This is the side wall of the drive housing above a powered knee. It encloses springs and control board, and carries the keypad. From the knee axis (x forward, y up, z outward):

- Frame at z = 37, M3 threads at (±40, 126). Contents reach x = ±45.5.
- Lugs of the knee cover, top at z = 69.5, M3 threads below at (±40.5, 59.75).
- Leg-side cover meets it at z = 30, the outer cover at z = 80.5.
- The outer cover has screws at (±26, 174.5), and 8 mm wide catches at y = 47 with noses at x = ±46.3, z = 70.2.
- Keypad board 30 × 88 × 0.8 on the front face, centred at y = 95, z = 59.5; its wires leave at y = 135.5.
- At the top a cable cap 46 wide reaches z = 40. At the bottom a neck 83 wide enters.

Width: at most 105 fore and aft, without the keypad. Loads are thumbs, knocks and wiping. 120 a year.

At 120 a year a mould is out, and this ring of lugs, ledges and openings would be slow to mill. It is PA12, printed from powder and dyed. Both broad sides are open, so powder falls out and a screwdriver gets in.

The wall is 2 mm, and 4.5 mm in a raised band 62 wide over the top. Its inside lies at x = ±46.5, 1 mm off the contents, which makes the shell 97 wide. The sides are straight and the top is round about y = 142.

Four lugs reach inward to the given threads: two 3 mm thick on the frame and two 2 mm thick on the cover's lugs. Two posts, 10.5 across and 9 long, take M3 inserts for the outer cover. Ledges that stand in by 1 mm hold its catches, and slope so that the cover pulls off.

The keypad board lies flush in a recess 0.8 deep, which leaves 1.2 mm of wall behind it. A 24 × 5 slot passes its wires. The ends are cut out for neck and cable cap.

The model, in build123d:

```python
"""Main shell."""

import math
from build123d import *

CLEAR = {2: 2.4, 2.5: 2.9, 3: 3.4, 4: 4.5, 5: 5.5, 6: 6.6}
PLAY = 0.2  # round printed pieces
INSERT_D = 4
FRAME_TOP = 37
SLIDER_TOP = 62
BOX_Y = (56, 63.5, 112.5, 120)
BOX_Z = (SLIDER_TOP, 67.5)  # tops of the walls and lower posts of the spring box inside
LOW_POST_Y = sum(BOX_Y[:2]) / 2
STOP_DOWEL, STOP_SCREW, LUG_SCREW = [(x, LOW_POST_Y) for x in (24.5, 31, 40.5)]
SHELL_SCREWS = [(-40, 126), (40, 126)]
WALL = 2
MOTOR_DRUM_R, MOTOR_DRUM_Z = 41.5, 30
SHELL_R, SHELL_Y, SHELL_TOP = 48.5, (35, 142), 80.5
SHELL_BAND = (51, 38, 54, 31)  # radius, z from and to, half width
SHELL_NOTCHES, SHELL_NOTCH = (57, 140), (4, 3.5)  # in its front edge, at the leg-side cover's seam
COVER_SCREWS = [(-26, 174.5), (26, 174.5)]
SNAP_Y, SNAP_W, SNAP_Z = 47, 8, 68
CAP_SHAPE, CAP_Z = [(23, 184), (23, 200), (16, 214)], (11, 40)
KEYPAD_AT = (95, 59.5)
KEYPAD_BOARD = (30, 88, 0.8)
KEYPAD_PADS = 40.5
KEYPAD_FACE = Location(Plane((SHELL_R, *KEYPAD_AT), (0, 0, -1), (1, 0, 0)))
UP, DOWN = (Align.CENTER, Align.CENTER, Align.MIN), (Align.CENTER, Align.CENTER, Align.MAX)


def both_sides(*spots):
    return [(side * x, y) for side in (-1, 1) for x, y in spots]


def outline(points, plane=Plane.XY):
    """A sketch through points; a third number rounds that corner."""
    with BuildSketch(plane) as sketch:
        with BuildLine():
            Polyline(*[p[:2] for p in points], close=True)
        make_face()
        for x, y, radius in [p for p in points if len(p) == 3 and p[2]]:
            fillet(sketch.vertices().sort_by_distance((x, y, 0))[0], radius)
    return sketch.sketch


def oblong(radius, low, high, z):
    """A sketch that is square at y = low and round about y = high."""
    with BuildSketch(Plane.XY.offset(z)) as sketch:
        with BuildLine():
            Polyline((radius, high), (radius, low), (-radius, low), (-radius, high))
            ThreePointArc((-radius, high), (0, high + radius), (radius, high))
        make_face()
    return sketch.sketch


def block(xs, ys, zs, mode=Mode.ADD):
    with Locations((min(xs), min(ys), min(zs))):
        Box(abs(xs[1] - xs[0]), abs(ys[1] - ys[0]), abs(zs[1] - zs[0]), align=Align.MIN, mode=mode)


def posts(spots, diameter, zs, mode=Mode.ADD):
    with Locations(*[(x, y, min(zs)) for x, y in spots]):
        Cylinder(diameter / 2, abs(zs[1] - zs[0]), align=UP, mode=mode)


def on(z, spots, turn=Rot()):
    """Places on a level face, each turned by turn."""
    return [Pos(x, y, z) * turn for x, y in spots]


def holes(places, diameter, depth):
    with Locations(*places):
        Cylinder(diameter / 2, depth, align=DOWN, mode=Mode.SUBTRACT)


LUG_SCREWS = both_sides(LUG_SCREW)
BOARD_CORNER = 3

inner, (low, high) = SHELL_R - WALL, SHELL_Y
band_r, band_low, band_high, band_half = SHELL_BAND
with BuildPart() as shell:
    extrude(oblong(band_r, high + 10, high + 11, band_low).moved(Pos(0, -11)), amount=band_high - band_low, dir=(0, 0, 1))
    block((-band_half, band_half), (high, high + 2 * band_r), (band_low, band_high), Mode.INTERSECT)
    extrude(oblong(SHELL_R, low, high, MOTOR_DRUM_Z), amount=SHELL_TOP - MOTOR_DRUM_Z, dir=(0, 0, 1))
    extrude(oblong(inner, low + WALL, high, MOTOR_DRUM_Z), amount=SHELL_TOP - MOTOR_DRUM_Z, dir=(0, 0, 1), mode=Mode.SUBTRACT)
    block((-MOTOR_DRUM_R - PLAY, MOTOR_DRUM_R + PLAY), (low, low + WALL), (MOTOR_DRUM_Z, SHELL_TOP), Mode.SUBTRACT)
    block((-CAP_SHAPE[0][0] - PLAY, CAP_SHAPE[0][0] + PLAY), (high, high + 2 * band_r), (MOTOR_DRUM_Z, CAP_Z[1] + PLAY), Mode.SUBTRACT)
    for spots, zs in ((LUG_SCREWS, (BOX_Z[1] + WALL, BOX_Z[1] + 2 * WALL)), (SHELL_SCREWS, (FRAME_TOP, CAP_Z[1]))):
        for x, y in spots:
            block((x - math.copysign(4, x), math.copysign(inner, x)), (y - 4, y + 4), zs)
        posts(spots, CLEAR[3], zs, Mode.SUBTRACT)
    posts(COVER_SCREWS, 10.5, (SHELL_TOP - 9, SHELL_TOP))
    holes(on(SHELL_TOP, COVER_SCREWS), INSERT_D, 9)
    for side in (-1, 1):  # ledges for the outer cover's catches
        ledge = [(inner, SNAP_Z + 2.3), (inner - 1, SNAP_Z + 3.3), (inner - 1, SNAP_Z + 4.5), (inner, SNAP_Z + 6)]
        extrude(outline([(side * x, z) for x, z in ledge], Plane.XZ.offset(-SNAP_Y)), amount=SNAP_W / 2 + 1, both=True)
    with BuildSketch(KEYPAD_FACE):
        RectangleRounded(KEYPAD_BOARD[0] + 2 * PLAY, KEYPAD_BOARD[1] + 2 * PLAY, BOARD_CORNER)
    extrude(amount=-KEYPAD_BOARD[2], mode=Mode.SUBTRACT)
    with BuildSketch(KEYPAD_FACE):
        with Locations((0, KEYPAD_PADS)):
            SlotOverall(24, 5)
    extrude(amount=-WALL, mode=Mode.SUBTRACT)
    for y in SHELL_NOTCHES:
        block((SHELL_R - WALL / 2, SHELL_R), (y - SHELL_NOTCH[0] / 2, y + SHELL_NOTCH[0] / 2), (MOTOR_DRUM_Z, MOTOR_DRUM_Z + SHELL_NOTCH[1]), Mode.SUBTRACT)

result = shell.part
```
